A coil spring presses a robot's wheel arm toward the floor. We need the seat between the spring's lower end and the arm. Datum: the arm's flat pad, on the spring's axis.

1. Spring: 36 mm outside, 2.5 mm wire, closed ends. Its last coil rests 3 mm above the pad.
2. Force: 71 to 114 N as the arm swings through 13 degrees. The spring must not walk sideways.
3. Arm: 28 mm wide at the pad, with an M6 thread 12 mm deep on the axis.
4. The seat lies under the robot, in dust and splashes.
5. 300 a year are needed.

The spring is wider than the arm: its coil has a mean diameter of 33.5 mm, and the pad is 28 mm wide. So the seat needs a flange that carries the coil where it overhangs. I make it 38 mm in diameter and 3 mm thick; the overhang is short and the force only 114 N.

A 30 mm spigot stands 9 mm up inside the spring's 31 mm bore. That leaves 0.5 mm all round, and guides the first two coils as the arm tilts. A 1 mm bevel at its tip helps the spring on.

The part is round, so it is turned from aluminium bar, drilled 6.6 mm for one M6 screw and parted off; the back is then faced. A 20 mm screw passes 12 mm of cup and holds 8 mm in the arm. Its head lies inside the spring, out of the way. The cup is left bare: 6061 stands splashes.

The part in build123d (millimetres):

```python
"""Spring cup. The spring's lower seat, screwed onto the arm; drawn upside down."""

from build123d import *

SPRING_D = 36
SPRING_WIRE = 2.5
SPRING_CUP_T, SPRING_SPIGOT = 3, 9


def rounded(corners):
    """A face through (u, v) or (u, v, radius) corners."""
    face = Face(Wire.make_polygon([c[:2] for c in corners]))
    for u, v, radius in (c for c in corners if len(c) == 3):
        face = face.fillet_2d(radius, [face.vertices().sort_by_distance((u, v, 0))[0]])
    return face if face.normal_at().Z > 0 else -face


CLEARANCE = {3: 3.4, 4: 4.5, 5: 5.5, 6: 6.6, 8: 9}


def lathe_profile(corners):
    """Half a section through (radius, z) corners, to revolve about Z."""
    return Plane.XZ * rounded(corners)


def spring_spigot():
    """From the axis over the spigot to the rim of a seat whose face is z = 0."""
    r = SPRING_D / 2 - SPRING_WIRE - 0.5
    return [(0, -SPRING_SPIGOT), (r - 1, -SPRING_SPIGOT), (r, 1 - SPRING_SPIGOT), (r, 0), (SPRING_D / 2 + 1, 0)]


with BuildPart() as cup:
    revolve(lathe_profile([*spring_spigot(), (SPRING_D / 2 + 1, SPRING_CUP_T), (0, SPRING_CUP_T)]))
    Hole(CLEARANCE[6] / 2)

result = cup.part
```
